A robotic mower drives and steers on two large wheels outside its body. This part is the tread, the outer face and the hub of one; a separate cover closes its inner side. Sizes run outward from the inner face.

- Axle 135 mm above the ground; room for 40 mm of width.
- Driver: hexagon 19 mm across flats, tapering 1 degree, from -1.5 to 16 mm. A 24 mm washer and an M8 nut sit on its end, with socket access.
- Cover: disc 245.7 mm across and 2.5 mm thick, flush with the inner face, with a 26.8 mm bore. Its five window tubes meet openings of 106 mm outer radius between 50 mm spokes.
- Hub cap: 64 mm across, seated at 29 mm; five tongues, each 28 degrees wide, snap through a 50 mm bore and catch at 20 mm.
- Load 100 N, peak torque 9 N m. Wet grass, soil, stones, frost in storage.
- 20,000 a year.

Grip on wet grass calls for studs, and stones and cold call for a tough plastic. HDPE, injection moulded, gives both in one piece and can be welded to a cover of the same material.

The tread has a 126 mm radius and a 3 mm wall. Sixty studs, 9 mm high, bring it to 135 mm. They zigzag over three rows. A flat parting line would trap the outer rows in the mould, so the line winds through the middle of every stud and both halves draw along the axle.

The hub takes the driver's hexagon over 17.5 mm. At 9 N m each flat presses with about 9 / (6 x 0.0037) = 405 N on half its width, some 4 MPa.

From the hub's floor, five stays lead up to the cap's collar and on to the spokes. They stand between the cap's tongues. Each is about 15.4 x 2 mm, so the torque shears them at 9 / 0.025 / 5 / 30 = 2.4 MPa. A web stiffens each spoke from behind.

CAD program (build123d, mm):

```python
"""Wheel."""

import functools
import math
from build123d import *

WALL = 3
THIN = 2.5
DRAFT = 1
WHEEL_W = 32
WHEEL_R = 126
STUD_H, STUD_FOOT, STUD_ROW, STUDS = 9, 7.5, 8.5, 60
SPOKES = 5
SPOKE_W = 50
RING_R = 106
DISH = 3
CAP_D, CAP_SEAT, CAP_BORE, CAP_CATCH = 64, 29, 50, 20
HUB_D, HUB_Z0, HUB_Z1, HUB_HEXAGON, HUB_STAY = 27, -4, 16, 19, 36  # HUB_STAY: degrees of wall from hub to collar at each spoke
TREAD_SEAM, STUD_LAND = (0.8, 0.25), 2  # half the parting line's width, and its height; degrees for which it runs level each side of a stud


def tan(degrees):
    return math.tan(math.radians(degrees))


def polar(r, degrees):
    return (r * math.cos(math.radians(degrees)), r * math.sin(math.radians(degrees)))


def turned(*profile):
    """A solid of revolution about z, through (r, z)."""
    with BuildPart() as p:
        with BuildSketch(Plane.XZ):
            Polygon(*profile, align=None)
        revolve(axis=Axis.Z)
    return p.part


def peg(d, z0, z1, draft=DRAFT):
    """A round boss or core pin, d across at z0, that narrows toward z1."""
    return turned((0, z0), (d / 2, z0), (d / 2 - abs(z1 - z0) * tan(draft), z1), (0, z1))


def prism(outline, z0, z1, draft=DRAFT):
    """A drafted body that has this outline at z0 and narrows toward z1."""
    with BuildPart() as p:
        extrude(Pos(0, 0, z0) * outline, amount=abs(z1 - z0), dir=(0, 0, 1), taper=draft)
        if z1 < z0:
            mirror(about=Plane.XY.offset(z0), mode=Mode.REPLACE)
    return p.part


def oblong(w, l, r=0):
    with BuildSketch() as s:
        RectangleRounded(w, l, r) if r else Rectangle(w, l)
    return s.sketch


def pad(w, l, r, z0, z1, draft=DRAFT):
    """A block with round corners, w by l at z0, that narrows toward z1."""
    return prism(oblong(w, l, r), z0, z1, draft)


def rib(t, *outline, draft=0.5):
    """A rib in the plane y = 0 with this outline (x, z); it is t thick at the first point's height, its root."""
    xs, root = [x for x, _ in outline], outline[0][1]
    tip = max((z for _, z in outline), key=lambda z: abs(z - root))
    with BuildPart() as p:
        with BuildSketch(Plane.XZ.offset(-t)):
            Polygon(*outline, align=None)
        extrude(amount=2 * t, dir=(0, -1, 0))
        with Locations(((min(xs) + max(xs)) / 2, 0)):
            add(pad(max(xs) - min(xs) + 10, t, 0, root, tip, draft), mode=Mode.INTERSECT)
    return p.part


def hexagon(across):
    with BuildSketch() as s:
        RegularPolygon(across / 2, 6, major_radius=False)
    return s.sketch


def window(outset):
    """The opening between two spokes, about +x."""
    half, r = 180 / SPOKES, RING_R + outset
    apex = (SPOKE_W / 2 - outset) / math.sin(math.radians(half))
    x, y = polar(r, half - math.degrees(math.asin((SPOKE_W / 2 - outset) / r)))
    with BuildSketch() as s:
        with BuildLine():
            Polyline((x, y), (apex, 0), (x, -y))
            ThreePointArc((x, -y), (r, 0), (x, y))
        make_face()
        fillet(s.vertices(), 2 + outset)
    return s.sketch


def stud_places():
    """Angle and row of each stud: they run in a zigzag over three rows."""
    return [(360 * k / STUDS, WHEEL_W / 2 + STUD_ROW * (-1, 0, 1, 0)[k % 4]) for k in range(STUDS)]


def wheel_face(drop):
    """From the ring to the cap's seat: the spokes are dished and rise again to the hub."""
    return [(RING_R + 1, WHEEL_W - drop), (RING_R - 7, WHEEL_W - DISH - drop), (CAP_D / 2 + 6, WHEEL_W - 1 - drop)]


def under_face(drop):
    """The room in the wheel, up to so far under its outer face."""
    r, cap = WHEEL_R - WALL / 2, CAP_D / 2 + 1.2
    return turned((0, -1), (r, -1), (r, WHEEL_W - drop), *wheel_face(drop), (cap, WHEEL_W - 1 - drop), (cap - 1, CAP_SEAT - drop), (0, CAP_SEAT - drop))


@functools.cache
def make_wheel():
    """Its inner face is at z = 0."""
    side, inside, cap = WHEEL_R - WHEEL_W / 2 * tan(0.6), WHEEL_R - WALL, CAP_D / 2 + 0.6
    with BuildPart() as p:
        add(turned((inside, 0), (side - 0.6, 0), (side, 0.6), (WHEEL_R, WHEEL_W / 2), (side, WHEEL_W - 1), (side - 1, WHEEL_W), *wheel_face(0),
                   (cap, WHEEL_W - 1), (cap, CAP_SEAT), (CAP_BORE / 2 + 0.8, CAP_SEAT), (CAP_BORE / 2 + 0.1, CAP_SEAT - 1), (CAP_BORE / 2, CAP_CATCH),
                   (CAP_BORE / 2 + 2, CAP_CATCH), (CAP_BORE / 2 + 2.2, CAP_SEAT - THIN), (cap + 2, CAP_SEAT - THIN), *wheel_face(THIN)[::-1], (inside - 0.4, WHEEL_W - THIN)))
        add(peg(HUB_D, HUB_Z1, HUB_Z0 + THIN))
        web = rib(2.2, (12, WHEEL_W), (inside + 1, WHEEL_W), (inside + 1, THIN), (12, THIN))
        step = turned((0, HUB_Z1 - 1), (CAP_BORE / 2 - 0.1, HUB_Z1 - 1), (CAP_BORE / 2, CAP_CATCH), (CAP_BORE / 2 + 1.5, CAP_CATCH + 1), (CAP_BORE / 2 + 1.5, WHEEL_W), (0, WHEEL_W))
        with PolarLocations(0, SPOKES, 180 / SPOKES):  # a web down each spoke
            add((web & under_face(1)) - step)
            add(hub_stay())
        add(turned((10, HUB_Z1 - WALL), (CAP_BORE / 2 - 0.6, HUB_Z1 - WALL), (CAP_BORE / 2 - 0.5, HUB_Z1 - 0.5), (10, HUB_Z1 - 0.5)))  # the hub's floor
        with PolarLocations(0, SPOKES):
            add(prism(window(0), WHEEL_W, WHEEL_W - DISH - THIN - 1), mode=Mode.SUBTRACT)
        add(prism(hexagon(HUB_HEXAGON), HUB_Z0 + THIN, HUB_Z1), mode=Mode.SUBTRACT)
        with Locations(*[Rot(0, 0, angle) * Pos(0, 0, z) * Rot(0, 90, 0) for angle, z in stud_places()]):
            add(stud())
        add([tread_seam(a, b) for a, b in zip(stud_places(), stud_places()[1:] + [(360, stud_places()[0][1])])])
    return p.part


def hub_stay():
    """The collar's wall, led down to the hub's floor between two of the cap's tongues: it carries the drive's torque in shear."""
    r, low = CAP_BORE / 2, HUB_Z1 - WALL
    with BuildPart() as p:
        add(turned((r - 2, low), (r + 1.85, low), (r + 2, CAP_CATCH), (r + 1, CAP_CATCH + 1), (r, CAP_CATCH), (r - 0.1, HUB_Z1 - 0.5), (r - 2, HUB_Z1 - 0.5)))
        with Locations((r, 0)):
            add(pad(16, 2 * r * math.sin(math.radians(HUB_STAY / 2)), 0, CAP_CATCH + 1, low), mode=Mode.INTERSECT)
    return p.part


def tread_seam(start, end):
    """The fine ridge from one stud to the next, where the mould parts."""
    (wide, high), sections = TREAD_SEAM, []
    for (angle, z), way in ((start, 1), (end, -1)):
        at = angle + way * STUD_LAND
        with BuildSketch(Plane((*polar(WHEEL_R - abs(z - WHEEL_W / 2) * tan(0.6), at), z), x_dir=polar(1, at), z_dir=polar(1, at - 90))) as s:
            Polygon((high, 0), (-high, 2 * wide), (-high, -2 * wide), align=None)
        sections.append(s.sketch)
    with BuildPart() as p:
        loft(sections, ruled=True)
    return p.part


def stud():
    """A frustum along z, a little wider in the middle of its flanks, where the mould parts."""
    def section(half):
        with BuildSketch() as s:
            Polygon((half, half - 0.1), (0, half), (-half, half - 0.1), (-half, 0.1 - half), (0, -half), (half, 0.1 - half), align=None)
        return s.sketch
    tip = WHEEL_R + STUD_H
    with BuildPart() as p:
        loft([Pos(0, 0, WHEEL_R - 1) * section(STUD_FOOT / 2), Pos(0, 0, tip) * section(STUD_FOOT / 3)], ruled=True)
        with BuildSketch(Plane.XZ.offset(-5)):
            Polygon((-5, tip + 1), (-5, tip - 0.15), (0, tip - 0.03), (5, tip - 0.15), (5, tip + 1), align=None)
        extrude(amount=10, dir=(0, -1, 0), mode=Mode.SUBTRACT)
    return p.part


result = make_wheel()
```
